A docked robotic mower charges at 2 A through two sprung contacts, one on each side of the dock's paddle. This is about one of them; 40,000 are needed a year.

Measure from the flat rear face of the mower's charging port and from its centre line. A hole for a 2.9 mm screw lies 4.6 mm off centre in that face. Beside it an opening, 8 to 12 mm off centre and 9.8 mm high, leads forward into the tunnel, whose side wall is 12.6 mm off centre. From 4 to 10 mm ahead of the rear face, a rib 2 mm thick stands at the middle of the contact's width. It reaches from the screw's boss to 10 mm off centre, 9.9 mm at its front end, and the contact's leg is to press on it from outside.

The paddle is 18.5 mm wide, floats sideways to centre itself, and ends 20 mm ahead of the rear face. Ribs above and below the contact, 9.8 mm apart, guide it. They stand 10 mm off centre up to 32 mm ahead, then flare outward by 0.8 mm per mm; nothing may stick out inside them where the paddle's front edge could catch it.

Press with at least 0.3 N. Expect damp and several dockings a day.

The contact has to be spring and conductor in one, so it is a leaf of phosphor bronze, 0.4 mm thick and 9 mm wide, blanked and bent from strip. It is nickel plated against the damp.

A 10 mm foot with a 3.3 mm hole lies on the port's rear face. From there a 26 mm leg runs forward, leaning 8° inward while the leaf is free, to a knee 7.2 mm off centre. The paddle's side is at 9.25 mm, so it holds the knee 2.05 mm out from its free place. At about 0.6 N/mm, counting the give of the foot beyond the screw's head, that makes about 1.2 N, or 1 N with the bend 1° short.

A lean of 5° would leave too little for the bend's tolerance. The leg would merely touch the port's rib instead of pressing on it, and the paddle would push the knee out by only 0.7 mm, for 0.4 N. A lean 1° short moves the knee out by 0.45 mm, and the remaining 0.25 mm would give only 0.15 N, half of what is needed. At 8° the rib's front end pushes the leg outward by 0.5 mm and holds the knee about 8.7 mm off centre until the paddle comes. The bend carries up to 170 MPa, which hard phosphor bronze bears, and docking changes that only a little.

Past the knee an 8 mm tip turns outward by 22°. With the leg held by the rib, it ends level with the ribs' flare, so the paddle slides onto the leaf instead of catching its end. The free leg spans 3.8 mm, from 7.2 to 11 mm off centre, and so is narrower than the 4 mm opening, but the rib just ahead of the opening bars a straight push. The leaf goes in from behind, tip first, held outward and tilted until its knee is past the rib. The 2 mm between the rib and the opening's outer edge are enough for that. Its screw then draws the foot flat, which loads the leg against the rib.

The part in CadQuery (millimetres):

```python
"""Charging contact. A leaf that the dock's paddle slides along. Its foot lies on z = 0, the port's rear face, screw hole at the origin. The leg runs forward toward -z, and +x points away from the port's centre line."""

from math import cos, radians, sin
import cadquery as cq

SMALL_CLEAR = 3.3
CONTACT_T, CONTACT_W, CONTACT_Y, CONTACT_SCREW_Y = 0.4, 9, 11, 4.6


def polar(r, angle):
    return cq.Vector(r * cos(radians(angle)), r * sin(radians(angle)))


CONTACT_BEND = 1  # inside radius
CONTACT_FOOT, CONTACT_LEG, CONTACT_TIP = 10, 26, 8
CONTACT_LEAN, CONTACT_PRELOAD = 5, 3  # degrees; the port's rib is set for the lean, and the leaf is bent further so that it presses there
CONTACT_KINK = 22

heel = CONTACT_Y - CONTACT_SCREW_Y
lean = CONTACT_LEAN + CONTACT_PRELOAD  # of the free leaf
corner = cq.Vector(heel, CONTACT_T / 2)
knee = corner + polar(CONTACT_LEG, -90 - lean)
tip = knee + polar(CONTACT_TIP, CONTACT_KINK - 90 - lean)

# from the middle of the sheet to its surface, along the mitre of each bend
corner_mitre = polar(CONTACT_T / 2 / cos(radians((90 + lean) / 2)), (90 - lean) / 2)
knee_mitre = polar(CONTACT_T / 2 / cos(radians(CONTACT_KINK / 2)), CONTACT_KINK / 2 - lean)
tip_mitre = polar(CONTACT_T / 2, CONTACT_KINK - lean)

leaf = (
    cq.Workplane("XZ")
    .polyline([
        cq.Vector(heel - CONTACT_FOOT, CONTACT_T),
        corner + corner_mitre,
        knee + knee_mitre,
        tip + tip_mitre,
        tip - tip_mitre,
        knee - knee_mitre,
        corner - corner_mitre,
        cq.Vector(heel - CONTACT_FOOT, 0),
    ])
    .close()
    .extrude(CONTACT_W / 2, both=True)
)
for p, radius in (
    (corner + corner_mitre, CONTACT_BEND + CONTACT_T),
    (corner - corner_mitre, CONTACT_BEND),
    (knee + knee_mitre, CONTACT_BEND),
    (knee - knee_mitre, CONTACT_BEND + CONTACT_T),
):
    leaf = leaf.edges(cq.selectors.NearestToPointSelector((p.x, 0, p.y))).fillet(radius)

leaf = leaf.cut(cq.Workplane("XY").circle(SMALL_CLEAR / 2).extrude(1, both=True))

result = leaf
```
